Please design the cover for the rear body of a toy train whose front half stands up as a robot. Datum: x from the middle plane, y rearward from the cover's front edge, z up from the floor.

It sits on four chassis towers at (±28.5, 18) and (±28, 65), tops at z = 51, and is fixed from below through 2.6 mm holes. Round the front of each top stands half a cup, 4.9 mm inside and 1.1 mm high, which locates the cover. The gearbox inside reaches z = 71.3 between y = 20 and 48. A circuit board on its +x side, with plugs out to x = 24.2, reaches z = 69.5 and back to y = 66.8. The robot's legs and spine swing through a space 47 mm wide, back to y = 20 and open at the top. Outside x = ±32.4 the moving side panels sweep everything ahead of a 45° line from y = 0. The rear wheels are 22 mm across, at y = 42, z = 11, and with their pin heads reach x = ±34.3. A trim plate on the roof has two 3 mm pegs at (±9, 41.5).

Stay within x = ±42, y = 82, z = 9 to 80. It is used indoors and takes a 15 N press by hand. We need 100,000 a year.

This is a visible shell with a large opening, fixed only from below. I mould it in white ABS, which is tough enough for knocks and gives a clean surface.

The wall is 1.5 mm in the roof and the upper sides, and 1.5 to 1.8 mm in the skirt and fenders. An inside that ran nearly straight down behind the bulging skirt would leave the skirt 3.3 mm thick at z = 16 and the fenders 4.2 mm. Beside a 1.5 mm wall these would sink where it shows, and slow every shot. So the skirt drops straight from x = ±38 at z = 16 to its hem, and the inside follows skirt and fenders, widening all the way down so that the core can draw. The doors and other small raised details add up to 1.2 mm to the wall. The side panels carry on the skirt's line with their hems at x = ±36.6, which would show a 1.4 mm step at the seam. Their designer is asked to move these hems out to ±38 there, easing back to the present line towards the nose. The chassis' designer is asked to move the stops behind the hems out by as much, so that squeezed panels still keep off the wheels. The roof's top is at z = 74, so its underside lies near 72.5 and clears the gearbox by about 1.2 mm. The circuit board is closer: at z = 69.5 the inside of the rear slope lies near y = 67.2, only about 0.3 mm off the board's corner at y = 66.8, so a 15 N press there must be tried on the first mouldings. The opening is 47.2 mm wide and runs back to y = 20, through both front wall and roof. The front corners are bevelled at 45° for the panels, and the wall behind each bevel follows it.

Four bosses, 4.8 mm across at z = 51, stand on the towers. Each has a 14 mm deep pilot for a 2.3 mm thread-forming screw, so no screw shows from above. The skirt comes down to z = 10 and hides most of the wheels.

Fenders, axle boxes, ribs and doors stand out from the sides. They would lock in a mould that only opens upward, so a slide on each side forms them. Two 3.1 mm holes take the trim's pegs.

The model, in build123d:

```python
"""Rear shell."""

import functools
import math
from build123d import *

WALL = 1.5
FILLET = 0.7
PILOT = 1.8
SCREW_BOSS = 4.8
TAIL_Y = 77
HALF_WIDTH = 38
ROOF_Z = 74
HEM_Z = 10
LEDGE_Z = 64
SIDE = [(HALF_WIDTH, HEM_Z), (HALF_WIDTH, 16), (37.3, 22), (35.6, 27), (35.4, 40), (35.2, 52), (35, 59), (34.3, 62.3), (31.4, LEDGE_Z)]  # (x, z): skirt, side, shoulder
DOOR_LONG, DOOR_Z = 9.5, (26.5, 58)
HATCH_HALF, HATCH_Y = 23.6, 20  # the rear shell's opening, which legs and spine swing through
PATCH_PEGS = [(-9, 41.5), (9, 41.5)]
TOWERS, TOWER_Z = [(28.5, 18), (28, 65)], 51  # screw towers between chassis and rear shell
REAR_AXLE = 42


def polar(centre, radius, angle):
    return (centre[0] + radius * math.cos(math.radians(angle)), centre[1] + radius * math.sin(math.radians(angle)))


def spot(axis, point, at):
    u, v = point[:2]
    return Vector({"x": (at, u, v), "y": (u, at, v), "z": (u, v, at)}[axis])


def outline(axis, points, at, grow=0.0, least=0.0):
    """A closed sketch through corners (u, v) or (u, v, radius), offset outward by grow. Its outer corners have the least radius or more."""
    flat = [Vector(p[0], p[1]) for p in points]
    sense = math.copysign(1, sum(a.cross(b).Z for a, b in zip(flat, flat[1:] + flat[:1])))
    corners = []
    for k, p in enumerate(flat):
        come, go = (p - flat[k - 1]).normalized(), (flat[(k + 1) % len(flat)] - p).normalized()
        bend = math.atan2(come.cross(go).Z, come.dot(go))
        out = Vector((come + go).Y, -(come + go).X).normalized() * sense
        p += out * (grow / math.cos(bend / 2))
        convex = math.copysign(1, bend * sense)
        radius = max(max(points[k][2] + grow * convex, 0.15) if len(points[k]) > 2 else 0, least * convex)
        if not radius:
            corners.append([p])
            continue
        lead = radius * math.tan(abs(bend) / 2)
        corners.append([p - come * lead, p - out * (convex * radius * (1 / math.cos(bend / 2) - 1)), p + go * lead])
    corners = [[spot(axis, (p.X, p.Y), at) for p in c] for c in corners]
    edges = []
    for this, after in zip(corners, corners[1:] + corners[:1]):
        if len(this) == 3:
            edges.append(Edge.make_three_point_arc(*this))
        if (after[0] - this[-1]).length > 1e-5:
            edges.append(Edge.make_line(this[-1], after[0]))
    return Wire(edges)


def pad(axis, points, start, end, draft=0.7, grow=0.0, least=0.0):
    """An extruded sketch that narrows from start to end by its draft."""
    way = spot(axis, (0, 0), end - start)
    solid = Solid.extrude(Face(outline(axis, points, start, grow, least)), way)
    if not draft:
        return solid
    sides = [f for f in solid.faces() if abs(f.normal_at().dot(way.normalized())) < 0.5]
    return solid.draft(sides, Plane(spot(axis, (0, 0), start), z_dir=way), draft)


def boss(axis, centre, d, start, end, draft=0.7):
    """A round pad, d across at its start."""
    plane, long = Plane(spot(axis, centre, start), z_dir=spot(axis, (0, 0), end - start)), abs(end - start)
    return Solid.make_cone(d / 2, d / 2 - long * math.tan(math.radians(draft)), long, plane) if draft else Solid.make_cylinder(d / 2, long, plane)


def rounded(tool, way, radius=FILLET):
    """A cutter with a fillet round the floor that it leaves, which lies furthest along way."""
    floor = max(tool.faces(), key=lambda face: face.center().dot(Vector(way)))
    return tool.fillet(radius, floor.edges())


def hole(axis, centre, d, start, end):
    return boss(axis, centre, d, start, end, 0)


def pilot(axis, centre, start, end):
    """A drafted hole for a self-tapping screw, with a lead-in."""
    way, mouth = math.copysign(0.3, end - start), PILOT / 2 + 0.05
    return turned(axis, centre, [(0, start), (mouth + 0.3, start), (mouth, start + way), (mouth - 0.0105 * abs(end - start - way), end), (0, end)])


def turned(axis, centre, profile):
    """A revolved sketch of (radius, place along the axis)."""
    wire = Wire.make_polygon([spot(axis, (centre[0] + r, centre[1]), at) for r, at in profile])
    return Solid.revolve(Face(wire), 360, Axis(spot(axis, centre, 0), spot(axis, (0, 0), 1)))


def lofted(axis, sections, ruled=False):
    return Solid.make_loft([outline(axis, points, at) for points, at in sections], ruled)


def rect(u0, u1, v0, v1, radius=0):
    return [(u, v, radius) if radius else (u, v) for u, v in ((u0, v0), (u1, v0), (u1, v1), (u0, v1))]


def both(points):
    """The whole of an outline that is given for u >= 0."""
    return [*points, *((-p[0], *p[1:]) for p in points[::-1] if p[0])]


def strip(path, wide):
    """The outline of a bar with round ends along a path."""
    half, flat, sides = wide / 2, [Vector(*p) for p in path], ([], [])
    for k, p in enumerate(flat):
        ways = [(b - a).normalized() for a, b in zip(flat, flat[1:])][max(k - 1, 0):k + 1]
        come, go = ways[0], ways[-1]
        across = Vector(-(come + go).Y, (come + go).X).normalized() * (half / math.sqrt((1 + come.dot(go)) / 2))
        p += go * (half * ((k == len(flat) - 1) - (k == 0)))
        for side, sign in zip(sides, (1, -1)):
            radius = half if len(ways) == 1 else 3 * half if come.cross(go).Z * sign < 0 else half
            side.append((p.X + sign * across.X, p.Y + sign * across.Y, radius))
    return sides[0] + sides[1][::-1]


def pair(*solids):
    """The solids and their mirror images on the other side."""
    return [*solids, *(s.mirror(Plane.YZ) for s in solids)]


def cut(*tools):
    add(list(tools), mode=Mode.SUBTRACT)


def door(y):
    """A raised door from y backward, and its window."""
    return pad("x", rect(y, y + DOOR_LONG, *DOOR_Z, 0.5), 34.6, 36, 3), pad("x", strip([(y + DOOR_LONG / 2, 44.5), (y + DOOR_LONG / 2, 53.5)], 4), 36.5, 35.6, 3)


def skirt_rib(y):
    return pad("y", [(36.4, 11.8), (38.1, 12.4, 1), (38.7, 17, 8), (37.6, 23.2, 1), (36.2, 23.8), (37.2, 17)], y - 1.1, y + 1.1, 0)


def tail_plan(half, y, radius, front=-6):
    return both([(half, front), (half, y, radius)])


REAR_WALL = [(TAIL_Y, HEM_Z), (TAIL_Y - 0.3, 16), (TAIL_Y - 1.1, 22), (74.6, 27), (74.2, 59), (73.8, 62.3), (72.6, LEDGE_Z)]  # y, z
REAR_ROOF = [(31.2, 72.3, 4, LEDGE_Z - 0.6), (29, 70.6, 5, 68.2), (25, 67, 7, 71.5), (18, 61, 8, 73.4), (9, 53, 6, ROOF_Z)]  # half width, end, corner, z


def rear_room(depth):
    """The room in the rear shell, depth under its face; skirt_room() widens it behind the skirt."""
    walls = lofted("z", [(tail_plan(half - depth, y - depth, 4.5 - depth, -8), z) for half, y, z in ((36.6, TAIL_Y - 0.8, HEM_Z - 2), (35.6, 74.7, 27), (35, 74.2, 60), (33.2 + depth / 2, 73.3, LEDGE_Z - depth))], ruled=True)
    return rounded(walls, (0, 0, 1)).fuse(lofted("z", [(tail_plan(half - depth * lean, y - depth * lean, radius - 1, -8), z - depth * math.sqrt(1 - lean**2) - (lean > 0.85) * 1) for (half, y, radius, z), lean in zip(REAR_ROOF, (0.95, 0.8, 0.5, 0.2, 0.1))]))


def skirt_room():
    """The room behind the skirt, a wall's depth under its face. It widens all the way down, for the core to draw, and its front corners follow the bevels."""
    sections = []
    for (x, z), (y, _) in zip(SIDE[:4], REAR_WALL):
        lean = 0.01 * (z - HEM_Z)
        half, front = x - WALL - lean, lean - 29.9
        sections.append((both([(33, 33 + front), (half, half + front), (half, y - WALL - lean, half - 31.1)]), z - (z == HEM_Z)))
    return lofted("z", sections, ruled=True)


@functools.cache
def rear_roof(rise=0.0):
    return lofted("z", [(tail_plan(half, y, radius), z + rise) for half, y, radius, z in REAR_ROOF])


HATCH = both([(HATCH_HALF + 0.7, -9), (HATCH_HALF + 0.7, HATCH_Y + 0.7, 1)])

arch = (REAR_AXLE - 2, 13)
with BuildPart() as shell:
    add(lofted("z", [(tail_plan(x, y, x - 31.1), z) for (x, z), (y, _) in zip(SIDE[:4], REAR_WALL)]))  # skirt
    add(lofted("z", [(tail_plan(x + (z == LEDGE_Z) * 0.4, y, 4.5 - (z == LEDGE_Z) * 0.5), z) for (x, z), (y, _) in zip([SIDE[3], *SIDE[6:]], REAR_WALL[3:])], ruled=True))
    add(rear_roof())
    leaf, window = door(57)
    fender = turned("x", arch, [(0, 35), (19.5, 35), (18.5, 37.4), (16, 38.3), (0, 38.3)]) & pad("x", rect(10, 70, HEM_Z + 0.4, 40), 30, 40, 0)
    add(pair(leaf, fender, *(skirt_rib(y) for y in (8.5, 12.7, 16.9, 61.5)), pad("x", rect(9.5, 14.5, 24.5, 35.5, 1), 34.8, 36.6, 25), pad("x", rect(15.4, 22.5, 22, 29.5, 1), 35.2, 37.2, 15)))
    add(pair(turned("x", (arch[0], 17), [(0, 37.5), (6.4, 37.5), (5.3, 38.8), (4.3, 38.8), (3.9, 38.45), (2.2, 38.45), (1.8, 38.9), (0, 38.9)]),  # axle box
             *(pad("x", strip([polar((arch[0], 17), r, 90 + 60 * k) for r in (1.9, 4.3)], 0.8), 38.2, 38.72, 0) for k in range(6)),  # its spokes
             pad("x", rect(arch[0] - 2, arch[0] + 2, HEM_Z + 0.6, 12), 37.5, 38.7, 5),
             *(pad("x", rect(y, y + 1.2, 11, 16), 37.5, 38.8, 5) for y in (26, 28.5, 31))))
    cut(*pair(window), pad("z", both([(0, -0.3), (32.4, 0.1), (41, 8.7), (41, -9)]), HEM_Z - 1, 80, -0.55))  # the front has draft for the side slides, and its corners are bevelled, for the panels to pass
    cheeks = pair(pad("z", [(20, -9), (45, -9), (45, 15.5), (31.6, 2.1, WALL), (20, 2.1)], 80, 0, 0.55, 0.2))
    room = rear_room(WALL).cut(*cheeks).solid()
    bevels = room.faces().filter_by(GeomType.PLANE).filter_by(lambda face: 0.6 < abs(face.normal_at().X) < 0.8 and face.center().Y < 10)
    room = room.fillet(WALL, [edge for face in bevels for edge in face.edges() if edge.length > 10 and edge.geom_type != GeomType.LINE])
    cut(room.cut(*pair(*(boss("z", p, SCREW_BOSS, TOWER_Z, 74, -0.6) for p in TOWERS))))
    behind_fender = lofted("x", [(strip([arch, (arch[0], 0)], 2 * r), x) for r, x in ((18.6, 33), (17.3, 36.2), (14.5, 37.2))], ruled=True) & pad("z", rect(20, 36.85, 10, 70), HEM_Z - 2, 40, 0.6)
    cut(skirt_room(), *pair(behind_fender, pad("z", rect(30, 35.7, 17, 20.9), HEM_Z - 1, 28, 0.6)))  # skirt, fenders and the larger box ahead of them keep an even wall, open downward for the core
    cut(pad("z", HATCH, HEM_Z - 1, 78, 0.6))
    cut(*pair(*(pilot("z", p, TOWER_Z, TOWER_Z + 14) for p in TOWERS)), *(hole("z", p, 3.1, 70, 78) for p in PATCH_PEGS))

result = shell.part
```
